Each side of a robot's shoulder has an oil-filled gear room that needs a lid, and the lid carries part of the drive. Datum: the joint face and the shoulder axis; all centres lie on one line from that axis.

- Joint: a rim 29 mm wide, radius 195 mm round the axis, narrowing to radius 125 mm round a point at 285 mm. Two 10 mm pins locate it, 180 mm from the axis and 105° to each side of that line.
- Intermediate shaft at 177 mm: taper bearing 30206 (62 mm outside), its back 60.25 mm above the joint, up to 20 kN sideways.
- Motor at 303 mm: 21 kg, 110 mm spigot, four M10 on 200 mm, face 65 mm above the joint. It is shifted to set its mesh. Its screws go in with sealing compound, as two of their threads open into the oil room.
- Inside: a wheel 235 mm across turns about the intermediate shaft up to 41 mm above the joint, and a gear 319 mm across about the shoulder axis up to 13 mm above it.
- Users need three M8 threads, 16 mm deep, 92 mm from the shoulder axis.
- Oil can be filled from outside. 800 a year.

The lid holds a bearing and a motor in line with gears, so it has to be stiff, tight and bored in one piece. A sand casting in ductile iron with one core suits 800 a year and gives the bosses where they are needed.

The roof is 10 mm thick and lies 4 mm over the wheel. A boss backs the 62 mm bearing seat; 20 kN on the outer ring's 14 mm width is about 23 MPa. The motor's seat is bored 111 mm, which leaves the 110 mm spigot room to move into mesh.

Sixteen M10 screws run along the middle of the rim, so the joint is squeezed evenly on both sides of them. Two M8 threads over the locating pins take jacking screws, which bear on the pins and part the sealed joint.

A dome over the shoulder axis carries the users' three threads and two plugs for the oil. Each plug's flat seat, 87 mm above the joint, is milled on a cast boss 32 mm across, so that it is whole all round under the seal. On the sloping dome alone the seat would run off 9.6 mm from the plug's axis, and the dome would fall up to 3 mm below the seal on that side. The bosses are cast 2 mm higher than the seats, and the 34 mm cutter clears them all round. Walls have 1.5° of draft. The milled faces' outer edges are broken by hand.

The model, in build123d:

```python
"""Shoulder cover. The shoulder axis is z, the line of centres is x, and the joint face lies at z = 85."""

import math
from collections import namedtuple
from functools import cache
from build123d import *

O = (0, 0)
CUT = Mode.SUBTRACT
PITCH = {3: 0.5, 4: 0.7, 5: 0.8, 6: 1, 8: 1.25, 10: 1.5, 12: 1.75, 14: 2, 16: 2, 20: 2.5, 24: 3}
SEATED = 0.012  # the interference of a bearing's ring, on its journal and in its housing
LEAD_IN = 0.5
EDGE_BREAK = 0.4  # on the cut edges that a hand meets
LAND_LEAD, LAND_ROOM = (1, 30), 50  # the lead-in of the collar for a wear sleeve, radial depth and angle; the diameter that is cleared round it
DRAFT = 1.5
DRILL_POINT, JIG_POINT = 0.182, 0.3  # length of a 140 degree point, in diameters; that of the 118 degree point under reamed holes over 12
FINE = 0.005
PAIRED = 0.015
MAIN = 0.02
Gear = namedtuple("Gear", "module teeth shift play pressure relief", defaults=[0, PAIRED, 25, 0])  # relief: the lead correction; a tooth is ground this much thinner at the motor's end
Bearing = namedtuple("Bearing", "kind number bore outside width")
Thread = namedtuple("Thread", "d pitch start end male", defaults=[True])
Motor = namedtuple("Motor", "name rating flange plate body corner length spigot circle screw nose socket grip key grams")
Cut = namedtuple("Cut", "kind axis points d start end extra", defaults=[0])


def drilled(axis, points, d, start, end, sink=0):
    return Cut("drill", axis, points, d, start, end, sink)


def tapped(axis, points, d, start, end, pitch=0):
    return Cut("tap", axis, points, d, start, end, pitch or PITCH[d])


def reamed(axis, points, d, start, end):
    return Cut("ream", axis, points, d, start, end)


def recess(axis, points, d, start, end, island=0):
    return Cut("recess", axis, points, d, start, end, island)


def seat(axis, points, d, start, end):
    """A fine bore with a lead-in."""
    return Cut("seat", axis, points, d, start, end)


def faced(axis, height, way):
    return Cut("face", axis, [O], 0, height + way, height)


def polar(radius, angle, about=O):
    return (about[0] + radius * math.cos(math.radians(angle)), about[1] + radius * math.sin(math.radians(angle)))


def ring_of(d, count, first=0, about=O):
    return [polar(d / 2, first + 360 * k / count, about) for k in range(count)]


def both(half):
    """An outline or pattern that is symmetric about its first axis, from one half."""
    return [*half, *((p[0], -p[1], *p[2:]) for p in reversed(half) if p[1])]


def housed(bearing):
    return bearing.outside - SEATED


def centres(a, b):
    return a.module * (a.teeth + b.teeth) / 2


def motor_screws(motor, about=O, turn=0):
    return ring_of(motor.circle, 4, 45 + turn, about)


def level(axis, height):
    """The sketch plane across an axis: (y, z) across X, (x, z) across Y, (x, y) across Z."""
    if isinstance(axis, Plane):
        return axis.offset(height)
    return {"X": Plane.YZ.offset(height), "Y": Plane.XZ.offset(-height), "Z": Plane.XY.offset(height)}[axis]


def cup_seat(axis, at, mouth, floor):
    """The seat of an intermediate shaft's bearing, and the room behind it for the cage."""
    return [seat(axis, [at], housed(PINION_BEARING), mouth, floor), recess(axis, [at], 54, floor, floor + math.copysign(1.5, floor - mouth))]


MOTOR_PINION = Gear(1.5, 13, 0.3, FINE, relief=0.04)
FIRST_WHEEL = Gear(1.5, 155, -0.3, FINE)
FINAL_PINION, FINAL_WHEEL = Gear(3, 13, 0.3, MAIN), Gear(3, 105, -0.3, MAIN)
PINION_BEARING = Bearing("taper roller", "30206", 30, 62, 17.25)
MAIN_MOTOR = Motor("Main motor", "24 N m 5 kW", 170, 14, 140, 32, 205, 110, 200, 10, (45, 8), 28, 0.05, (8, 7, 36), 21000)
MOTOR_FLOAT = 1
OIL_PLUG = Thread(20, 1.5, 0, -12)  # with a bonded seal, on machined faces
FINAL_CENTRES, FIRST_CENTRES = centres(FINAL_PINION, FINAL_WHEEL), centres(MOTOR_PINION, FIRST_WHEEL)
WHEEL_HUB = 28
POD_RADIUS, LOBE_RADIUS, LOBE, POD_RIM = 195, 125, 285, 29
POD_SEAM = 85
COVER_ROOF = 130
COVER_TOP = 140
MOTOR_FACE = 150
COVER_CROWN = 204
IDLER, POD_MOTOR = (FINAL_CENTRES, 0), (FINAL_CENTRES + FIRST_CENTRES, 0)
COVER_SCREWS = [*(polar(180, a) for a in range(90, 271, 30)), *both([(90, 163), (172, 142), (252, 122), (330, 101), (395, 0)])]  # along the middle of the rim
COVER_DOWELS = both([polar(180, 105)])
COVER_HEADS, PLUG_SEAT = 120, 172
OIL_PLUGS, EQUIPMENT_HOLES = both([polar(136, 107)]), ring_of(184, 3, 60)
COVER_DOME = [(0, 120), (186, 120), (186, 134), (146, 178, 190), (90, 200), (86, 200), (84, COVER_CROWN), (0, COVER_CROWN)]
COVER_HOLLOW = [(0, 110), (163, 110), (162, 142, 10), (136, 170, 60), (80, 190), (0, 190)]
WHEEL_LEVEL = 100
OUTER_SEAT = WHEEL_LEVEL + WHEEL_HUB + PINION_BEARING.width
COVER_CUTS = [
    faced("Z", POD_SEAM, -1), *cup_seat("Z", IDLER, COVER_ROOF, OUTER_SEAT),
    reamed("Z", COVER_DOWELS, 10, POD_SEAM, POD_SEAM + 13), drilled("Z", COVER_SCREWS, 11, POD_SEAM, COVER_HEADS + 1),
    faced("Z", MOTOR_FACE, 1), seat("Z", [POD_MOTOR], MAIN_MOTOR.spigot + MOTOR_FLOAT, MOTOR_FACE, COVER_ROOF - 1), tapped("Z", motor_screws(MAIN_MOTOR, POD_MOTOR), 10, MOTOR_FACE, COVER_ROOF - 3),
    recess("Z", COVER_SCREWS + COVER_DOWELS, 22, 156, COVER_HEADS), tapped("Z", COVER_DOWELS, 8, COVER_HEADS, POD_SEAM + 14),  # jacking screws bear on the dowels
    recess("Z", OIL_PLUGS, 34, 192, PLUG_SEAT), tapped("Z", OIL_PLUGS, OIL_PLUG.d, PLUG_SEAT, 148, OIL_PLUG.pitch),
    tapped("Z", EQUIPMENT_HOLES, 8, COVER_CROWN - 1, COVER_CROWN - 17),
]


def along(axis):
    return level(axis, 1).origin - level(axis, 0).origin


def spot(axis, point, height, way=1):
    plane = level(axis, height)
    return Plane(plane.from_local_coords(point), plane.x_dir, along(axis) * math.copysign(1, way)).location


def outline(corners, radius=0):
    """A polygon of corners (x, y) or (x, y, radius)."""
    points, bends = [Vector(p[:2]) for p in corners], []
    for a, b, c, corner in zip(points[-1:] + points, points, points[1:] + points[:1], corners):
        r = corner[2] if len(corner) > 2 else radius
        u, v = (a - b).normalized(), (c - b).normalized()
        half = math.radians(u.get_angle(v)) / 2
        bends.append([b + u * (r / math.tan(half)), b + (u + v).normalized() * (r / math.sin(half) - r), b + v * (r / math.tan(half))] if r else [b])
    edges = []
    for bend, following in zip(bends, bends[1:] + bends[:1]):
        if len(bend) > 1:
            edges.append(Edge.make_three_point_arc(*bend))
        edges.append(Edge.make_line(bend[-1], following[0]))
    return Face(Wire(edges))


def box(x0, x1, y0, y1, radius=0):
    return outline([(x0, y0), (x1, y0), (x1, y1), (x0, y1)], radius)


def oblong(length, width, radius=0, at=O):
    return box(at[0] - length / 2, at[0] + length / 2, at[1] - width / 2, at[1] + width / 2, radius)


def disc(d, at=O):
    return Face(Wire.make_circle(d / 2, Plane((*at, 0))))


def teardrop(a, ra, b, rb):
    """Two circles and the tangents between them."""
    way = math.degrees(math.atan2(b[1] - a[1], b[0] - a[0]))
    spread = math.degrees(math.acos((ra - rb) / math.dist(a, b)))
    p, q = [polar(ra, way + t, a) for t in (spread, 180, -spread)], [polar(rb, way + t, b) for t in (-spread, 0, spread)]
    return Face(Wire([Edge.make_three_point_arc(*p), Edge.make_line(p[2], q[0]), Edge.make_three_point_arc(*q), Edge.make_line(q[2], p[0])]))


def curved_slot(radius, start, end, width):
    a, b = ([polar(radius + s * width / 2, angle) for angle in (start, (start + end) / 2, end)] for s in (-1, 1))
    tips = [polar(width / 2, angle + turn, polar(radius, angle)) for angle, turn in ((start, -90), (end, 90))]
    return Face(Wire([Edge.make_three_point_arc(*points) for points in ((a[0], tips[0], b[0]), b, (b[2], tips[1], a[2]), a[::-1])]))


def slab(sketch, start, end, axis="Z", mode=Mode.ADD, blend=(0, 0), taper=0):
    """Extrudes a sketch between two levels; taper drafts it toward the end, blend rounds its edges at the start and the end."""
    way = along(axis) * math.copysign(1, end - start)
    with BuildPart(mode=Mode.PRIVATE) as block:
        extrude(level(axis, start) * sketch, abs(end - start), dir=way)
        if taper:
            draft([f for f in block.faces() if abs(f.normal_at().dot(way)) < 0.5], Plane(level(axis, start).origin, z_dir=way), taper)
        for last, radius in zip((0, -1), blend):
            if radius:
                fillet(block.faces().sort_by(Axis((0, 0, 0), way))[last].edges(), radius)
    add(block.part, mode=mode)


def boss(d, start, end, points=(O,), axis="Z", mode=Mode.ADD, blend=0, taper=0):
    with BuildPart(mode=Mode.PRIVATE) as one:
        slab(disc(d), start, end, blend=(0, blend), taper=taper)
    add([spot(axis, p, 0) * one.part for p in points], mode=mode)


def turned(section, axis="Z", at=O, mode=Mode.ADD):
    with BuildPart(mode=Mode.PRIVATE) as one:
        revolve(Plane.XZ * outline(section), Axis.Z)
    add(spot(axis, at, 0) * one.part, mode=mode)


def machine(cuts):
    """Takes holes, threads, recesses, seats and keyseats out of the piece in hand."""
    for cut in cuts:
        r, depth = cut.d / 2, abs(cut.end - cut.start)
        if cut.kind == "face":
            continue
        if cut.kind == "slot":
            slab(teardrop(cut.points[0], r, cut.points[1], r), cut.start, cut.end, cut.axis, CUT)
            continue
        if cut.kind == "arc":
            slab(curved_slot(*cut.extra, cut.d), cut.start, cut.end, cut.axis, CUT)
            continue
        if cut.kind == "tap":
            core, under = cut.d - cut.extra, depth + 2 * cut.extra
            wall = [(r, 0), (r, -depth), (core / 2, -depth), (core / 2, -under), (0, -under - DRILL_POINT * core)]
        elif cut.kind == "ream":
            wall = [(r, 0), (r, -depth), (r - 0.03, -depth), (r - 0.03, -depth - 1), (0, -depth - 1 - (JIG_POINT if cut.d > 12 else DRILL_POINT) * (cut.d - 0.2))]
        elif cut.kind == "drill":
            wall = [*([(cut.extra / 2, 0), (r, r - cut.extra / 2)] if cut.extra else [(r, 0)]), (r, -depth), (0, -depth - DRILL_POINT * cut.d)]
        elif cut.kind == "land":
            rim, lead = r + LAND_ROOM / 2, LAND_LEAD[0]
            turned([(r - lead, cut.start), (rim, cut.start), (rim, cut.end), (r, cut.end), (r, cut.start - lead / math.tan(math.radians(LAND_LEAD[1])))], cut.axis, *cut.points, CUT)
            continue
        elif cut.kind == "seat":
            wall = [(r + LEAD_IN, 0), (r, -LEAD_IN), (r, -depth), (0, -depth)]
        else:
            wall = [(r, 0), (r, -depth), (cut.extra / 2, -depth)]
        with BuildPart(mode=Mode.PRIVATE) as tool:
            revolve(Plane.XZ * outline([(wall[-1][0], 0), *wall]), Axis.Z)
        add([spot(cut.axis, p, cut.start, cut.start - cut.end) * tool.part for p in cut.points], mode=CUT)


def break_rims(faces):
    """Chamfers the outer edges of a casting's milled faces."""
    chamfer([edge for face in faces for edge in face.outer_wire().edges()], EDGE_BREAK)


def finished(blank, cuts):
    with BuildPart() as piece:
        add(blank)
        machine(cuts)
    return piece.part


def pod_outline(less=0):
    return teardrop(O, POD_RADIUS - less, (LOBE, 0), LOBE_RADIUS - less)


def cover_room():
    with BuildPart(mode=Mode.PRIVATE) as room:
        turned(COVER_HOLLOW)
        boss(114, COVER_CROWN, COVER_ROOF, [IDLER], mode=CUT, taper=DRAFT)
        boss(42, COVER_CROWN, 152, OIL_PLUGS, mode=CUT, taper=DRAFT)
        boss(24, COVER_CROWN, 176, EQUIPMENT_HOLES, mode=CUT, taper=DRAFT)
        slab(pod_outline(POD_RIM), POD_SEAM, COVER_ROOF, taper=DRAFT)
    return room.part


@cache
def cover_casting():
    with BuildPart() as cover:
        slab(pod_outline(), POD_SEAM, COVER_TOP, blend=(0, 16), taper=DRAFT)
        turned(COVER_DOME)
        slab(oblong(172, 172, 26, POD_MOTOR), POD_SEAM + 20, MOTOR_FACE, taper=DRAFT)
        slab(outline(both([(140, 38), (226, 72)])), COVER_ROOF, MOTOR_FACE - 1, blend=(0, 4), taper=12)
        boss(80, COVER_ROOF, 164, [(IDLER[0] - 2, 0)], blend=6, taper=DRAFT)
        boss(56, 160, 166, [(IDLER[0] - 4, 0)], blend=1, taper=DRAFT)
        boss(20, 190, COVER_CROWN - 1, EQUIPMENT_HOLES, taper=DRAFT)
        boss(32, 160, PLUG_SEAT + 2, OIL_PLUGS, taper=DRAFT)  # they carry the plugs' seats where the dome slopes away; 2 is milled off
        add(cover_room(), mode=CUT)
    return cover.part


with BuildPart() as cover:
    add(finished(cover_casting(), COVER_CUTS))
    break_rims(face for face in cover.faces().filter_by(Plane.XY) if round(face.center().Z, 2) in (POD_SEAM, MOTOR_FACE))

result = cover.part
```
